Last but one in a servo's gear train, this pinion turns on a fixed, hardened 2 mm steel pin at 330 rpm and drives the output at 3:1. Heights are from the top of the gear below it on the same pin: the output wheel (42 teeth, module 0.4, shifted in 0.3 module, axis 11.23 mm away) lies from 0.2 to 4.2, and a brass wheel 2.2 mm thick, to be fixed to this pinion, lies from 4.7 to 6.9 under a fixed face at 7.2. A neighbouring drum leaves a 7.4 mm circle below that wheel. At stall it carries 0.40 N m, with 203 N sideways on the pin. Grease is applied at assembly, and 100,000 are made a year.

The ratio gives 14 teeth, shifted out by 0.3 module to match the output wheel. They are 6.64 mm over the tips, inside the 7.4 mm circle. At stall the teeth carry 0.40 / 0.0028 = 143 N, or 143 / (4 x 0.4 x 0.35) = 255 MPa at the root. Phosphor bronze bears that, runs on hardened steel and can be staked.

A hob cannot cut these teeth beside the larger wheel, so the pinion is made alone from bar. Its teeth are turned down to 6.0 mm over the top 2.4 mm, as a spigot for a toothed hole in the wheel. The shoulder below stops the wheel, and the tooth ends are staked over it.

The bore is reamed to 2.04 mm and runs almost the full 7 mm length, so stall presses it with about 203 / (2 x 7) = 15 MPa. A 4.7 mm collar at each end takes the thrust and keeps the teeth off the neighbouring faces.

The part in FreeCAD (millimetres):

```python
"""Third pinion, on the z axis; the top of the gear below it, from which the brief counts heights, is at z = 27.3.
Drawn as staked, with its tooth ends folded into a countersink in the wheel; staked = False gives the blank as machined,
whose toothed spigot runs on to the end and goes through the wheel."""

import math

import FreeCAD as App
import Part
from FreeCAD import Vector

DRAFT = 0.5
LEAD_IN = 0.3
PRESSURE_ANGLE, SHIFT, BACKLASH, ROOT_FILLET = 20, 0.3, 0.025, 0.3  # pinions shifted out, wheels in
FINE_M, COARSE_M = 0.3, 0.4
PINION1_TEETH = 12
PINION2_TEETH = 15
PINION3_TEETH = 14
SEAT_Z, BRIDGE_Z, ROOF_Z = 24, 29, 34.5  # the faces that the gears run between
FLOAT, FACE_GAP, OIL_GAP = 0.25, 0.5, 0.05  # a gear's end float, and the room between wheels and between collars
END_PLAY = FLOAT / 2
COLLAR_H, COLLAR_STEP, BORE_BREAK = 0.15, 0.1, 0.1  # thrust collars, just under the teeth's roots
WHEEL_LIFT, WHEEL1_T, WHEEL2_T, OUTPUT_T, WHEEL3_T = 0.3, 1, 1.2, 4, 2.2
WHEEL1_Z = SEAT_Z + WHEEL_LIFT
WHEEL2_Z = WHEEL1_Z + WHEEL1_T + FACE_GAP
OUTPUT_Z = WHEEL2_Z + WHEEL2_T + FACE_GAP
WHEEL3_Z = OUTPUT_Z + OUTPUT_T + FACE_GAP
GEAR1_TOP, DRUM_TOP = OUTPUT_Z - COLLAR_H - OIL_GAP, WHEEL3_Z - FACE_GAP
DRUM_ROOF = BRIDGE_Z + WHEEL_LIFT
SPIGOT_LEAD = 0.15
SINK_OVER = 0.1
GEAR_BORE = 2.04


def tan(angle):
    return math.tan(math.radians(angle))


def polar(radius, angle):
    return Vector(radius * math.cos(angle), radius * math.sin(angle), 0)


def turned(*points):
    """The solid that a profile of (radius, z) points sweeps about the z axis."""
    corners = [Vector(r, 0, z) for r, z in points]
    profile = Part.Face(Part.makePolygon(corners + corners[:1]))
    return profile.revolve(Vector(0, 0, 0), Vector(0, 0, 1), 360)


def drafted_pin(d, z, height, angle=DRAFT):
    """A boss or core pin on the z axis, d across at height z, that narrows over the (signed) height."""
    return Part.makeCone(d / 2, d / 2 - abs(height) * tan(angle), abs(height), Vector(0, 0, z), Vector(0, 0, math.copysign(1, height)))


def seat(d, z, depth, lead=LEAD_IN):
    """A straight seat on the z axis with a lead-in at its mouth z; depth is signed."""
    return turned((0, z), (d / 2 + lead * tan(30), z), (d / 2, z + math.copysign(lead, depth)), (d / 2, z + depth), (0, z + depth))


def tip_d(teeth, module, shift):
    return module * (teeth + 2 + 2 * shift)


def root_d(teeth, module, shift):
    return module * (teeth - 2.5 + 2 * shift)


def spigot_d(teeth, module):
    return module * (teeth + 1)


def collar_d(teeth, module):
    return round(root_d(teeth, module, SHIFT) - COLLAR_STEP, 1)


def sink_d(teeth, module):
    return spigot_d(teeth, module) + SINK_OVER


def countersink(teeth, module, z, way):
    """The cone at a mouth z of a toothed hole, down to the spigot's core; way is 1 if the hole lies above z, else -1."""
    return drafted_pin(sink_d(teeth, module), z, way * (sink_d(teeth, module) - collar_d(teeth, module)) / 2, 45)


def flank(teeth, module, shift, top, steps):
    """(radius, half the tooth's angle) along an involute flank, from above the root fillet to the radius top."""
    pitch, a = module * teeth / 2, math.radians(PRESSURE_ANGLE)
    base, start = pitch * math.cos(a), root_d(teeth, module, shift) / 2 + ROOT_FILLET * module
    half = (module * (math.pi / 2 + 2 * shift * math.tan(a)) - BACKLASH) / (2 * pitch) + math.tan(a) - a
    radii = [start + (top - start) * k / steps for k in range(steps + 1)]
    rolls = [math.acos(min(base / r, 1)) for r in radii]
    return [(r, half - math.tan(b) + b) for r, b in zip(radii, rolls)]


def radius_arc(start, end, radius):
    """The short arc from start to end that bulges to the left."""
    chord = end - start
    sagitta = radius - math.sqrt(radius**2 - (chord.Length / 2) ** 2)
    middle = (start + end) * 0.5 + Vector(-chord.y, chord.x, 0) * (sagitta / chord.Length)
    return Part.Arc(start, middle, end).toShape()


def spline(points):
    curve = Part.BSplineCurve()
    curve.interpolate(points)
    return curve.toShape()


def toothed(z, teeth, module, shift):
    """A spur gear in plan at height z, with a tooth on +x."""
    side, root = flank(teeth, module, shift, tip_d(teeth, module, shift) / 2, 4), root_d(teeth, module, shift) / 2
    (foot, at_foot), (tip, at_tip), step = side[0], side[-1], 2 * math.pi / teeth
    at_root, radius = at_foot + 0.9 * ROOT_FILLET * module / root, ROOT_FILLET * module
    tooth = [
        radius_arc(polar(root, -at_root), polar(foot, -at_foot), radius),
        spline([polar(r, -a) for r, a in side]),
        Part.Arc(polar(tip, -at_tip), polar(tip, 0), polar(tip, at_tip)).toShape(),
        spline([polar(r, a) for r, a in reversed(side)]),
        radius_arc(polar(foot, at_foot), polar(root, at_root), radius),
        Part.Arc(polar(root, at_root), polar(root, step / 2), polar(root, step - at_root)).toShape(),
    ]
    edges = [edge.rotated(Vector(0, 0, 0), Vector(0, 0, 1), 360 * k / teeth) for k in range(teeth) for edge in tooth]
    return Part.Face(Part.Wire(edges)).translated(Vector(0, 0, z))


PINIONS = {
    1: (PINION1_TEETH, FINE_M, (SEAT_Z + END_PLAY, WHEEL1_Z, WHEEL1_Z + WHEEL1_T, GEAR1_TOP - COLLAR_H, GEAR1_TOP)),
    2: (PINION2_TEETH, FINE_M, (BRIDGE_Z + END_PLAY, DRUM_ROOF, DRUM_TOP, ROOF_Z - END_PLAY - COLLAR_H, ROOF_Z - END_PLAY)),
    3: (PINION3_TEETH, COARSE_M, (ROOF_Z - END_PLAY, WHEEL3_Z + WHEEL3_T, WHEEL3_Z, OUTPUT_Z, GEAR1_TOP + OIL_GAP)),
}
number = 3
staked = True

teeth, module, (end, spigot, shoulder, last, far_end) = PINIONS[number]
way, start = math.copysign(1, far_end - end), spigot if staked else end
gear = toothed(start, teeth, module, SHIFT).extrude(Vector(0, 0, last - start))
seat_r, outside = spigot_d(teeth, module) / 2, tip_d(teeth, module, SHIFT)
gear = gear.cut(turned((seat_r - SPIGOT_LEAD, end), (outside, end), (outside, shoulder), (seat_r, shoulder), (seat_r, end + way * SPIGOT_LEAD)))
if staked:
    gear = gear.fuse(countersink(teeth, module, spigot, way))
gear = gear.fuse(Part.makeCylinder(collar_d(teeth, module) / 2, abs(far_end - end), Vector(0, 0, min(end, far_end))))
for mouth, other in ((end, far_end), (far_end, end)):
    gear = gear.cut(seat(GEAR_BORE, mouth, (other - mouth) / 2, BORE_BREAK))

result = gear.removeSplitter()
Part.show(result)
```
